The stage of a rotary vane vacuum pump is cooled by air blown along its ribs. This part sits on the free end of the pump's shaft and drives that air. Heights z count from the shaft's shoulder, away from the stage.

- Push room air at 12 to 40 °C toward the stage, running continuously at 1,430 rpm, clockwise seen from +z.
- Shaft seat: 24.52 mm across at the 29 mm shoulder, tapering 0.5° a side to 24 mm at z = 30; end at z = 31. A flat lies 9 mm off the axis along the whole seat. The end has an M8 thread.
- The shaft may reach about 84 °C (estimate).
- The duct around it is 198.8 mm across at z = 11 and widens 1° a side toward +z.
- Fixed screw heads reach z = 8.6 at radii of 32 to 45 mm. Ribs from a radius of 32.5 mm outward, between the heads, reach z = 7. A guard lies at z = 46.
- Quantity: 1,200 a year.

Twisted blades, hub and shaped bore come out of one injection mould, with no machining. PA6-GF30 bears the 84 °C shaft.

Seven blades stand on a cup-shaped hub about 83 mm across. Each covers about 43° of its 51° share at the hub and less at the tip. None hides another along the shaft, so two mould halves suffice without slides. The blade edges lean 5°, because the halves shut along them.

For even cooling, blades are 2.5 mm thick along the shaft and the hub wall 2.5 to 3.5 mm. A 9 g blade pulls outward with 0.009 × 0.072 × 150² = 15 N, only 0.2 MPa over its 33 × 2.5 mm root.

Blades and hub rim start at z = 11, 2.4 mm clear of the screw heads. The tips clear the duct by at least 2.5 mm.

The bore's 0.5° draft matches the shaft's taper, leaving 0.03 mm of play across the diameter. Its flat stops the fan slipping round. The boss is 31.5 mm long, 0.5 mm more than the seat, so a bolt and washer clamp the fan and not the shaft's end.

CAD program (FreeCAD, mm):

```python
"""Fan. An axial fan that blows toward the stage, which lies at -z; no blade hides another along the shaft."""

import math
import FreeCAD as App
import Part
from FreeCAD import Vector

DRAFT = 1
STAGE_L = 166
SLEEVE_L = 36
FAN_SEAT_D = 24
FAN_TAPER = 0.5
FAN_FLAT = 9
FAN_END = 150
JOURNAL_END = STAGE_L / 2 + SLEEVE_L
FAN_D, FAN_HUB, FAN_T, FAN_L = 194, 84, 2.5, FAN_END - JOURNAL_END + 0.5  # longer than its seat, so that the bolt clamps it
BLADES, BLADE_Z, BLADE_WIDTHS = 7, 11, ((36, 30), (FAN_D / 2 + 5, 66))  # radius and width at root and tip
BLADE_RISE, FAN_FILLET, SHUT_OFF = 18.6, 1.2, 5  # rise from trailing to leading edge, radius at the roots, lean of the edges
ORIGIN, AXIS = Vector(0, 0, 0), Vector(0, 0, 1)


def cone(d, z0, z1, draft):
    """A drafted boss, d across at z0."""
    height = z1 - z0
    return Part.makeCone(d / 2, d / 2 - height * math.tan(math.radians(draft)), height, Vector(0, 0, z0))


def domed(shape, r):
    """The shape with its top edges rounded."""
    top = max(e.CenterOfMass.z for e in shape.Edges)
    return shape.makeFillet(r, [e for e in shape.Edges if e.CenterOfMass.z > top - 0.01])


def fan_seat(wall, z0, z1, draft):
    """The shaft's end with its flat, grown by wall."""
    sections = []
    for z, inset in ((z0, 0), (z1, abs(z1 - z0) * math.tan(math.radians(draft)))):
        r, flat = FAN_SEAT_D / 2 + wall - inset, FAN_FLAT + wall - inset
        x = math.sqrt(r ** 2 - flat ** 2)
        left, right = Vector(-x, flat, z), Vector(x, flat, z)
        arc = Part.Arc(left, Vector(0, -r, z), right)
        sections.append(Part.Wire([arc.toShape(), Part.LineSegment(right, left).toShape()]))
    return Part.makeLoft(sections, True, True)


def under_blade(drop):
    """What lies more than drop under a blade's upper face, a fifth wider than the blade. Its leading edge stands highest."""
    middle, rise = (FAN_L + BLADE_Z + FAN_T) / 2 - drop, 0.6 * BLADE_RISE
    sections = []
    for r, w in BLADE_WIDTHS:
        points = [(-0.6 * w, 1), (0.6 * w, 1), (0.6 * w, middle - rise), (-0.6 * w, middle + rise), (-0.6 * w, 1)]
        sections.append(Part.makePolygon([Vector(r, y, z) for y, z in points]))
    return Part.makeLoft(sections, True, True)


def blade_outline():
    """A blade as seen along the shaft; its edges lean, as the mould shuts along them."""
    (root, root_w), (tip, tip_w) = BLADE_WIDTHS
    slope = (tip_w - root_w) / 2 / (tip - root)
    sections = []
    for z, inset in ((BLADE_Z, 0), (FAN_L, (FAN_L - BLADE_Z) * math.tan(math.radians(SHUT_OFF)))):
        r0, r1 = root + inset, tip - inset
        y0, y1 = [root_w / 2 + slope * (r - root) - inset * math.hypot(1, slope) for r in (r0, r1)]
        points = [(r0, -y0 - 1), (r1, -y1 - 1), (r1, y1), (r0, y0), (r0, -y0 - 1)]
        sections.append(Part.makePolygon([Vector(x, y, z) for x, y in points]))
    return Part.makeLoft(sections, True, True)


def drum(d, draft):
    """A cone about the shaft, its seam midway between two blades."""
    return cone(d, 0, FAN_L + 5, draft).rotated(ORIGIN, AXIS, 180)


hub, boss = drum(FAN_HUB, DRAFT), fan_seat(3.5, FAN_L, 0, 0.5)

blade = under_blade(0).common(drum(FAN_D, DRAFT))
blade = blade.cut(under_blade(FAN_T).cut(drum(FAN_HUB, -DRAFT)))  # under a blade the hub is drafted the other way
blade = blade.fuse(hub)
roots = []
for e in blade.Edges:
    c = e.CenterOfMass
    if BLADE_Z < c.z < FAN_L and 0 < c.x < FAN_HUB / 2 and abs(c.y) < 5:
        roots.append(e)
blade = blade.makeFillet(FAN_FILLET, roots)
blade = blade.common(blade_outline())

fan = hub.common(Part.makeCylinder(FAN_HUB, FAN_L - BLADE_Z, Vector(0, 0, BLADE_Z)))
fan = fan.multiFuse([blade.rotated(ORIGIN, AXIS, k * 360 / BLADES) for k in range(BLADES)])
fan = fan.fuse(boss).removeSplitter()
fan = fan.cut(domed(cone(FAN_HUB - 2 * FAN_T, 0, FAN_L - FAN_T, DRAFT).cut(boss), FAN_FILLET))
fan = fan.cut(fan_seat(0, FAN_L, 0, -FAN_TAPER))

result = fan
Part.show(result)
```
